Design the part that holds a filter-regulator and a solenoid valve on the front of an upright post. The post is 40 mm wide and has a slot for M5 nuts down its middle; take a point on that slot as the datum. The regulator, 40 mm wide and 38 mm high, is centred 49 mm to the left and has two M5 threads in its back, 24 mm apart. The valve body, 35 x 56 mm, is centred 17 mm to the right and 70 mm up, and M3 screws pass through it at (12, 48) and (22, 92). Its coil lies flat on the part and hangs down to 10 mm below the datum, from 2.5 mm right of the slot's line. A hand may pull the regulator forward with 50 N. Yearly need: 300.

Both units bolt to one plane, so a flat plate is enough: 5 mm aluminium 5052, laser-cut and powder-coated.

It is L-shaped, 103.5 mm wide and 114 mm high. One arm, 32 mm high, reaches left behind the regulator; the other rises behind the valve. The corner between them is left out, since nothing bolts there.

The regulator's screws come from behind. Their holes are 37 and 61 mm left of the slot, so the heads clear the post, which ends at 20 mm. The valve's screws go into M3 threads in the plate, 5 mm long.

The two M5 screws into the post are countersunk, because the coil overlaps their heads.

A pull of 50 N on the regulator bends the arm most where it meets the taller part, 39 mm away: 50 x 39 / (32 x 5² / 6) = 15 MPa, which is low for this alloy.

The model, in CadQuery:

```python
"""Air plate. Carries valve and regulator on the post. Drawn lying on its back: y runs up the post, and z forward from its face."""

import cadquery as cq

CLEAR = {3: 3.4, 4: 4.5, 5: 5.5, 6: 6.6, 8: 9}  # ISO 273, medium

AIR_PLATE_T = 5
AIR_SCREW_YS = (-6, 30)
REGULATOR_X = -49
REGULATOR = 40
REGULATOR_SCREW = 12
VALVE_X = 17
VALVE_Y = 70
VALVE_W = 35
VALVE_L = 56
VALVE_SCREWS = ((-5, -22), (5, 22))

left, right, low, top, neck = REGULATOR_X - REGULATOR / 2, VALVE_X + VALVE_W / 2, 16, VALVE_Y + VALVE_L / 2, -10
plate = (
    cq.Workplane("XY")
    .polyline([(left, -low), (right, -low), (right, top), (neck, top), (neck, low), (left, low)])
    .close()
    .extrude(AIR_PLATE_T)
    .edges("|Z")
    .fillet(3)
    .faces(">Z")
    .workplane(origin=(0, 0, 0))
    .pushPoints([(REGULATOR_X - REGULATOR_SCREW, 0), (REGULATOR_X + REGULATOR_SCREW, 0)])
    .hole(CLEAR[5])
    .faces(">Z")
    .workplane(origin=(0, 0, 0))
    .pushPoints([(0, y) for y in AIR_SCREW_YS])
    .cskHole(CLEAR[5], 11.2, 90)
    .faces(">Z")
    .workplane(origin=(0, 0, 0))
    .pushPoints([(VALVE_X + x, VALVE_Y + y) for x, y in VALVE_SCREWS])
    .hole(3)
)

result = plate
```
